A hoist's load brake clamps two friction discs and a ratchet disc between this part and a nut on the same shaft. The datum is the shaft's shoulder, 21.9 mm in diameter, which takes the clamp force of 10.4 kN. From there the shaft has an undercut, 16.8 mm in diameter and 1.5 mm long, and then a hexagon, 17 mm across flats and 10 mm long, and the part must turn with it under up to 100 N m.

The friction discs are 62 mm outside and 3 mm thick, the ratchet is 5.8 mm thick, and all three have 36.4 mm bores and must stay centred. The nut's face is at 17.8 mm, moves out 1 mm when the brake opens and in by 2 mm as the discs wear. It has a recess 37 mm wide and 6 mm deep. A release spring, 23 mm outside, has to fit between nut and hub, 12.3 mm long. The brake runs dry; 20,000 are needed each year.

I give it a 62 mm flange to back the whole disc and a 36 mm spigot to centre the stack. The flange is 6 mm thick. The spigot's length is the delicate size: at 20.5 mm it reaches 2.7 mm into the nut's recess, still 1.7 mm with the brake open, so no disc can drop off its end. With worn discs it goes in 4.7 mm and stays 1.3 mm clear of the recess's floor.

A hexagon bore of 17.2 mm, 11.5 mm deep, keys it to the shaft. Beyond that the bore opens to 25 mm, which houses the spring and leaves a 5.5 mm wall. The back is flat and presses on the shoulder over about 122 mm², so with 85 MPa.

C45 hardened to 28 HRC is enough for that. The hub is forged, turned, broached right through, and ground where the discs run.

CAD program (CadQuery, mm):

```python
"""Brake hub."""

import math

import cadquery as cq

KEY_PLAY = 0.2
HUB_HEX = 17
HUB_SEAT = 11.5
DISC_D = 62
HUB_D = 36
HUB_FLANGE = 6
HUB_H = 20.5
SPRING_ROOM = 25


def hexagon(flats):
    return cq.Workplane("XY").polygon(6, flats / math.cos(math.pi / 6))


hub = (
    cq.Workplane("XY")
    .circle(DISC_D / 2)
    .extrude(HUB_FLANGE)
    .faces(">Z")
    .workplane()
    .circle(HUB_D / 2)
    .extrude(HUB_H - HUB_FLANGE)
    .faces(">Z")
    .edges()
    .chamfer(0.5)
    .faces(">Z")
    .workplane()
    .hole(SPRING_ROOM, HUB_H - HUB_SEAT)
    .cut(hexagon(HUB_HEX + KEY_PLAY).extrude(HUB_SEAT))
)

result = hub
```
